- Joins a wheel's reducer to the suspension upright, inside the wheel.
- Datum: the axle, with z = 0 on the upright's outer face and z toward the wheel.
- Upright: foot 100 mm wide; 6.6 mm holes at (±41, ±23) mm, 6 mm dowel holes at (±44, 0).
- Motor and adapter: 60 mm square, up to z = 24.
- Reducer: 74 mm round from z = 24 to 53, then a 59 mm pilot to z = 60. Eight M4 threads on 66.5 mm in its face at z = 53. Its output turns at z = 61, with a 56 mm flange on it.
- Wheel: 212 mm bore; its hub starts at z = 68.
- Nothing lower than 60 mm under the axle.
- Loads: 82 N m of drive torque, 89 N m of tilt from side scrub, 1.5 kN upward off a kerb.
- Splashed with mud and water. 160 a year.

Wheel loads pass from the reducer's face to the upright, so the housing is a cup open toward the motor. It slips over the reducer from the wheel side. An 8 mm end wall has the 59 mm pilot bore and eight holes for M4 screws. Behind it a 75 mm bore clears the case and a 62 mm square clears the motor.

The body is 66 mm high, with an 80 mm barrel standing 7 mm proud above and below to go round the reducer. That reaches only 40 mm below the axle, at the price of walls of only 2 to 2.5 mm there; the thick sides carry the load. They hold four M6 threads, 17 mm deep, and two dowels. At 88 mm apart, the dowels take 82 / 0.088 = 930 N each from full torque.

The sides widen from 100 to 126 mm. Two pockets, 22 mm deep, save weight, and three 3 mm holes under each let water out. It is milled from 6061 plate, which keeps pilot and dowels true to each other, and anodised.

The part in FreeCAD (millimetres):

```python
"""Drive housing. A cup round the reducer, about the axle, with the face that lies on the upright at z = 0."""

from math import cos, radians, sin
import FreeCAD as App
import Part
from FreeCAD import Vector


def mirrored(half):
    """The corners of an outline that is symmetric about its upright axis."""
    return [*half, *[(-x, *rest) for x, *rest in reversed(half)]]


def grid(x, y):
    return [(sx * x, sy * y) for sx in BOTH for sy in BOTH]


def circle_of(diameter, count, start=0):
    return [(diameter / 2 * cos(radians(start + 360 * k / count)), diameter / 2 * sin(radians(start + 360 * k / count))) for k in range(count)]


CLEAR = {3: 3.4, 4: 4.5, 5: 5.5, 6: 6.6, 8: 9, 10: 11}  # ISO 273, medium
TAPPED = {5: 14, 6: 17, 8: 18}  # depth of blind threads
DOWEL_D, DOWEL_L = 6, 16  # ISO 2338 m6, pressed into one piece and a slip fit in the other
DOWEL_TIGHT = DOWEL_D - 0.02
BOTH = (-1, 1)
PIVOT_X = 36
WISHBONE_L = 110
OUTER_X = PIVOT_X + WISHBONE_L
UPRIGHT_T = 22
FOOT_W = 100
UPRIGHT_X = OUTER_X + UPRIGHT_T / 2
MOTOR_SIDE = 60
MOTOR_R = 6
MOTOR_PLAY = 1
REDUCER_D = 74
REDUCER_PILOT = 59
REDUCER_SCREWS = circle_of(66.5, 8, 22.5)
ADAPTER_X = 181
REDUCER_FACE_X = 210
REDUCER_END_X = 218
HOUSING_W, HOUSING_H, HOUSING_R, HOUSING_FLARE = 126, 66, 8, (54, 30)
HOUSING_L, HOUSING_BARREL = REDUCER_END_X - UPRIGHT_X, 80  # the barrel stands 7 mm proud to take the reducer
HOUSING_DRAINS, DRAIN_D = [(s * 47, HOUSING_L - 5 - 6 * k) for s in BOTH for k in range(3)], 3
HOUSING_BOLTS, HOUSING_DOWELS = grid(41, 23), mirrored([(44, 0)])
HOUSING_POCKET, HOUSING_POCKET_AT, HOUSING_POCKET_DEPTH = (12, 56, 5), 46.5, 22


def upright_edges(shape):
    return [e for e in shape.Edges if e.BoundBox.ZLength > 1]


def pad(width, height, radius, length, at=(0, 0, 0), grow=0):
    """A block with round upright corners, larger all round by grow."""
    width, height = width + 2 * grow, height + 2 * grow
    x, y, z = at
    block = Part.makeBox(width, height, length, Vector(x - width / 2, y - height / 2, z))
    return block.makeFillet(radius + grow, upright_edges(block))


def housing_section():
    section = pad(HOUSING_W, HOUSING_H, HOUSING_R, HOUSING_L)
    section = section.fuse(Part.makeCylinder(HOUSING_BARREL / 2, HOUSING_L)).removeSplitter()
    return section.makeFillet(9, [e for e in upright_edges(section) if abs(e.CenterOfMass.x) < HOUSING_BARREL / 2])


def housing_plan():
    """Seen from above, the housing flares from the upright's foot toward the wheel."""
    half = [(FOOT_W / 2, 0), HOUSING_FLARE, (HOUSING_W / 2, HOUSING_L - 3), (HOUSING_W / 2 + 1, HOUSING_L)]
    p = [Vector(x, -HOUSING_BARREL, z) for x, z in mirrored(half)]
    plan = Part.Wire([
        Part.Arc(p[0], p[1], p[2]).toShape(),
        Part.LineSegment(p[2], p[3]).toShape(),
        Part.LineSegment(p[3], p[4]).toShape(),
        Part.LineSegment(p[4], p[5]).toShape(),
        Part.Arc(p[5], p[6], p[7]).toShape(),
        Part.LineSegment(p[7], p[0]).toShape(),
    ])
    return Part.Face(plan).extrude(Vector(0, 2 * HOUSING_BARREL, 0))


def motor_way():
    return pad(MOTOR_SIDE, MOTOR_SIDE, MOTOR_R, ADAPTER_X + MOTOR_PLAY - UPRIGHT_X, grow=MOTOR_PLAY)


def holes(points, radius, depth):
    """Holes that go up from the upright's face."""
    return [Part.makeCylinder(radius, depth, Vector(x, y, 0)) for x, y in points]


housing = housing_section().common(housing_plan()).removeSplitter()
housing = housing.cut(Part.makeCylinder(REDUCER_PILOT / 2, HOUSING_L))
housing = housing.cut(Part.makeCylinder((REDUCER_D + MOTOR_PLAY) / 2, REDUCER_FACE_X - UPRIGHT_X))
housing = housing.cut(motor_way())
for s in BOTH:
    housing = housing.cut(pad(*HOUSING_POCKET, HOUSING_POCKET_DEPTH, (s * HOUSING_POCKET_AT, 0, HOUSING_L - HOUSING_POCKET_DEPTH)))
housing = housing.cut([Part.makeCylinder(DRAIN_D / 2, HOUSING_H, Vector(x, 0, z), Vector(0, -1, 0)) for x, z in HOUSING_DRAINS])
housing = housing.cut(holes(REDUCER_SCREWS, CLEAR[4] / 2, HOUSING_L))
housing = housing.cut(holes(HOUSING_BOLTS, 3, TAPPED[6]))
housing = housing.cut(holes(HOUSING_DOWELS, DOWEL_TIGHT / 2, DOWEL_L / 2 + 1))

result = housing
Part.show(result)
```
